- Holds a cable clamp off the front of a robot's elbow, where welding cable, gas hose and control lead cross over.
- Datum: on the elbow's flat face, midway between two M6 threads that are 38 apart.
- The cables run parallel to the line of those threads and straight above it: the welding cable 60 out from the face, in the clamp's middle, the gas hose 44 out and the control lead 77.
- Clamp: a split block 20 along the cables, 92 across them and 28 high. The cables lie 14 above its base; its two M5 screws are 78 apart.
- The 92 mm side stands square to the face.
- Allow 50 N of cable pull in any direction, swinging with the arm.
- Spatter nearby. 20 a year.

The clamp's base has to stand square to the elbow's face, so the bracket is a simple angle: S235 sheet, 4 mm, laser-cut and folded once with a 4 mm inner radius.

The upright leg is 108 mm high and backs the whole clamp, which ends 106 mm out. The foot is 28 mm deep and turns under the clamp. This puts the cables over the two M6 screws, so a pull along the upright doesn't pry the foot off.

The width of 56 mm covers both screws, whose heads stay 4 mm clear of the clamp. A 50 N pull on the control lead, 77 mm out, bends the leg with 3.9 N m, about 26 MPa. The M5 threads are tapped in the sheet; holes are made after folding, so their distance from the bend is right.

The part in FreeCAD (millimetres):

```python
"""Clamp bracket. x runs along the cables and z out from the elbow's face. The origin is on that face, at the upright's back;
the brief's datum, midway between the M6 threads, is at y = 18."""

import FreeCAD as App
import Part
from FreeCAD import Vector

Y, Z = Vector(0, 1, 0), Vector(0, 0, 1)
CLEAR = {3: 3.4, 4: 4.5, 5: 5.5, 6: 6.6, 8: 9, 10: 11, 12: 13.5, 16: 18}  # ISO 273, medium; M16 has 17.5 there
EDGE_BREAK = 0.3  # on cut edges that a hand or a cable meets; it is left undrawn on holes, castings and tumbled pieces
STRAP_T = 4
CLAMP_SCREW = 39


def pair(half, middle=0):
    return (middle - half, middle + half)


def drilled(shape, points, way, d, depth):
    """Cuts a hole at each point; way points out of the face."""
    return shape.cut([Part.makeCylinder(d / 2, depth, p, way * -1) for p in points])


def folded(height, reach, t, r, xs):
    """Sheet with a square bend that runs along x."""
    outline = [(0, 0), (reach, 0), (reach, t), (t, t), (t, height), (0, height), (0, 0)]
    section = Part.Face(Part.makePolygon([Vector(xs[0], y, z) for y, z in outline]))
    sheet = section.extrude(Vector(xs[1] - xs[0], 0, 0))
    middle = (xs[0] + xs[1]) / 2
    for corner, radius in ((t, r), (0, r + t)):
        at = Vector(middle, corner, corner)
        sheet = sheet.makeFillet(radius, [e for e in sheet.Edges if e.CenterOfMass.distanceToPoint(at) < 0.01])
    return dress(sheet, height, reach, t, xs)


def dress(sheet, height, reach, t, xs):
    """Breaks the cut edges on both sides of a blank of that thickness; the shop does it with a flap disc, before it bends, welds or coats."""
    def cut_edge(e):
        c = e.CenterOfMass
        on_rim = min(abs(c.x - xs[0]), abs(c.x - xs[1]), abs(c.y - reach), abs(c.z - height)) < 0.01
        return on_rim and abs(e.Length - t) > 0.01

    return sheet.makeChamfer(EDGE_BREAK, [e for e in sheet.Edges if cut_edge(e)])


CLAMP_BRACKET_SCREWS = [Vector(x, 18, 0) for x in pair(19)]
ELBOW_CLAMP = Vector(0, STRAP_T, 60)

p = folded(108, 28, STRAP_T, STRAP_T, pair(28))
p = drilled(p, CLAMP_BRACKET_SCREWS, Z * -1, CLEAR[6], STRAP_T)
p = drilled(p, [ELBOW_CLAMP + Vector(0, 0, z) for z in pair(CLAMP_SCREW)], Y, 5, STRAP_T)  # M5 threads

result = p
Part.show(result)
```
